On the steel deck of a dredging robot, an upright bracket carries an M8 screw that pushes the valve body square before it is bolted down, and this part braces the bracket against that push. Measured from the deck's top at the inner corner of the bracket's front edge, the bracket is 7.94 mm thick outward, 60 mm high at that edge and 46 mm long; the screw sits 32 mm up and pushes the bracket outward with up to 2 kN, while a frame plate stands 26 mm outward and rises 13 mm above the deck. The robot is hosed down after use, and 120 braces are needed a year.

The screw tries to fold the bracket outward about its foot, with 2 kN x 32 mm = 64 N m. A buttress on the outer side takes this in its own plane, where a small plate is stiff.

I laser-cut it from 6.35 mm S235, which welds readily to deck and bracket. Its rear face is welded to the bracket's front edge over the full 60 mm. The foot is 24 mm wide, leaving 2 mm to the frame plate. Even if it carried the whole moment alone, the foot would see 64,000 / (6.35 x 24² / 6) = 105 MPa.

The moment fades toward the top, so the plate tapers to 8 mm there, the bracket's own thickness. The top outer corner is rounded to 3 mm. It needs no holes or folds.

The model, in CadQuery:

```python
"""Bracket gusset. x points outward and y up, from the inner corner of its foot; z = 0 lies midway through the plate, 3.175 mm ahead of the bracket's front edge."""

import cadquery as cq

PLATE = 6.35
BRACKET_HIGH = 60

result = (
    cq.Workplane("XY")
    .polyline([(0, 0), (24, 0), (8, BRACKET_HIGH), (0, BRACKET_HIGH)])
    .close()
    .extrude(PLATE / 2, both=True)
    .edges(cq.selectors.NearestToPointSelector((8, BRACKET_HIGH, 0)))
    .fillet(3)
)
```
